Customers bring their own grippers, and with them their own hoses. Near the wrist of the robot's forearm we want a small anchor on each side where these can be tied down with ordinary cable ties up to 4.8 mm wide.

Datum is the midpoint between two M4 threads, 24 mm apart on a level line, 8 mm deep in the aluminium side wall. The flat of the wall ends about 8 mm above that line, where the top edge is rounded; above it the space is free. On the side of the levelling rods, though, the wrist's cheek swings over this place when the forearm hangs steeper than about 85 degrees below level, and it may go to 100; the cheek's inner face then passes 7 mm from the wall. A cable port's rim lies 14 mm below the line. Loads are hose weight and the tug of the moving arm, some tens of newtons. Indoors, dry. Two per robot make 600 a year.

A flat plate does this; a bent bracket would only stand out further. It is 3 mm DC01, laser cut, deburred and powder coated, so that edges do not cut the ties.

The plate is 54 by 36 mm. It ends 10 mm below the screws, short of the port's rim, and rises 26 above them. Two 4.5 mm holes take the M4 screws.

Two slots, 6 mm wide and 3 high, take the ties and keep them from sliding along the edge. They are centred 19 mm above the screws, over the wall's top edge, and 12 mm to either side of the middle; 5.5 mm of sheet remain above them. A tie goes through a slot and over the top edge, across the hose, and can be changed at any time.

Notches in the plate's two ends would not do. A tie from notch to notch runs along the forearm, as the hoses do, and cannot close round them. A pair low on the plate, 2 mm above the screws, would also lie against the wall: behind the plate a 4.8 mm tie would reach 0.4 mm below the screws' line, while the M4 shanks stand 2 mm above it, so they would block 2.4 mm of its width.

On the side of the levelling rods only 4 mm remain between the plate and the passing cheek, which would crush a hose on the plate's outer face. There the hoses and the heads of their ties must lie behind the plate, over the top of the forearm, and the hoses must run on between the wrist's cheeks. The robot's manual has to say so.

CAD program (FreeCAD, mm):

```python
"""Cable comb. Its two slots take the ties of a gripper's own hoses, which close over the top edge.
The origin lies on the face against the wall, 6 mm above the midpoint between the screws; y points up."""

import FreeCAD as App
import Part
from FreeCAD import Vector

CLEAR = {3: 3.4, 4: 4.5, 5: 5.5, 6: 6.6, 8: 9, 10: 11, 12: 13.5, 14: 15.5, 16: 17.5, 20: 22}
COMB_SIZE = (54, 36)
COMB_SCREWS = ((-12, -6), (12, -6))
SHEET = 3


def oblong(wide, high, r, thick, u=0, v=0):
    """A flat piece centred on (u, v) with rounded corners."""
    box = Part.makeBox(wide, high, thick, Vector(u - wide / 2, v - high / 2, 0))
    corners = [e for e in box.Edges if abs(e.CenterOfMass.z - thick / 2) < 1e-6]
    return box.makeFillet(r, corners)


def slot(wide, high, thick, u, v):
    """A round-ended slot along x, centred on (u, v)."""
    r = high / 2
    a = wide / 2 - r
    p1, p2 = Vector(u - a, v - r, 0), Vector(u + a, v - r, 0)
    p3, p4 = Vector(u + a, v + r, 0), Vector(u - a, v + r, 0)
    wire = Part.Wire([
        Part.LineSegment(p1, p2).toShape(),
        Part.Arc(p2, Vector(u + a + r, v, 0), p3).toShape(),
        Part.LineSegment(p3, p4).toShape(),
        Part.Arc(p4, Vector(u - a - r, v, 0), p1).toShape(),
    ])
    return Part.Face(wire).extrude(Vector(0, 0, thick))


result = oblong(*COMB_SIZE, 2, SHEET, 0, 2)
for u, v in ((-12, 13), (12, 13)):
    result = result.cut(slot(6, 3, SHEET, u, v))
for u, v in COMB_SCREWS:
    result = result.cut(Part.makeCylinder(CLEAR[4] / 2, SHEET, Vector(u, v, 0)))

Part.show(result)
```
